- Gives a gas spring's ball stud a firm thread in the thin-walled frame of a lid.
- The frame member is aluminium tube, 20 mm square with a 1.5 mm wall. A 12.1 mm hole goes through one wall only; from that outer face to the inside of the far wall is 18.5 mm.
- The stud has an M6 thread 10 mm long. Its hexagon stops level with the tube's outer face, and its ball is 9 mm out.
- Load: up to 104 N across the stud's axis, at the ball, each time the lid moves.
- The lid is hosed daily, and no water may get into the tube through the thread.
- The stud must come out again when a spring is replaced.
- Two per lid, 400 a year.

A 1.5 mm wall holds barely more than one turn of M6, so the thread needs its own body. I turn a plug from 6061-T6 bar, which welds to the tube.

It is 12 mm across, a slip fit in the 12.1 hole, and 18.5 mm long, so its shut end rests on the far wall while its mouth is flush with the outer face. The ball's load, 104 N × 9 mm = 0.9 N·m, then goes into both walls rather than one thin edge.

The thread is blind: 12 mm deep for the 10 mm stud, with the tapping drill going to 14. That leaves 4.5 mm of solid metal, which keeps water out of the tube. It is tapped after welding, so heat does not distort the thread and the spring's stud can be unscrewed later. Both ends have a 0.5 mm chamfer for entry.

The model, in build123d:

```python
"""Lid boss. Tapped blind for a ball stud, and welded into an end rib with its shut end against the far wall."""

from build123d import *

X, Y, Z = Vector(1, 0, 0), Vector(0, 1, 0), Vector(0, 0, 1)
PITCH = {3: 0.5, 4: 0.7, 5: 0.8, 6: 1, 8: 1.25, 12: 1.75}
LEAD_IN = 0.5
RIB = 20
RIB_WALL = 1.5
BOSS_D = 12
BALL_STUD_THREAD = (6, 10)
BOSS_TAP = 12  # depth of the blind thread in the lid's bosses
UP = (Align.CENTER, Align.CENTER, Align.MIN)


def at(x=0.0, y=0.0, z=0.0, up=Z, right=None):
    """A place whose own z points along up."""
    return Location(Plane(origin=(x, y, z), z_dir=up, x_dir=right or (Y if abs(Vector(up).X) > 0.9 else X)))


def rods(places, d, length, way=Z, mode=Mode.ADD):
    """Round bars that start at these places and run along way."""
    with Locations(*[at(*place, up=way) for place in places]):
        Cylinder(d / 2, length, align=UP, mode=mode)


def disc(d, z0, z1, mode=Mode.ADD):
    rods([(0, 0, min(z0, z1))], d, abs(z1 - z0), mode=mode)


with BuildPart() as boss:
    disc(BOSS_D, 0, RIB - RIB_WALL)
    chamfer(boss.edges().filter_by(GeomType.CIRCLE), LEAD_IN)
    disc(BALL_STUD_THREAD[0], 0, BOSS_TAP, Mode.SUBTRACT)
    disc(BALL_STUD_THREAD[0] - PITCH[6], 0, BOSS_TAP + 2 * PITCH[6], Mode.SUBTRACT)

result = boss.part
```
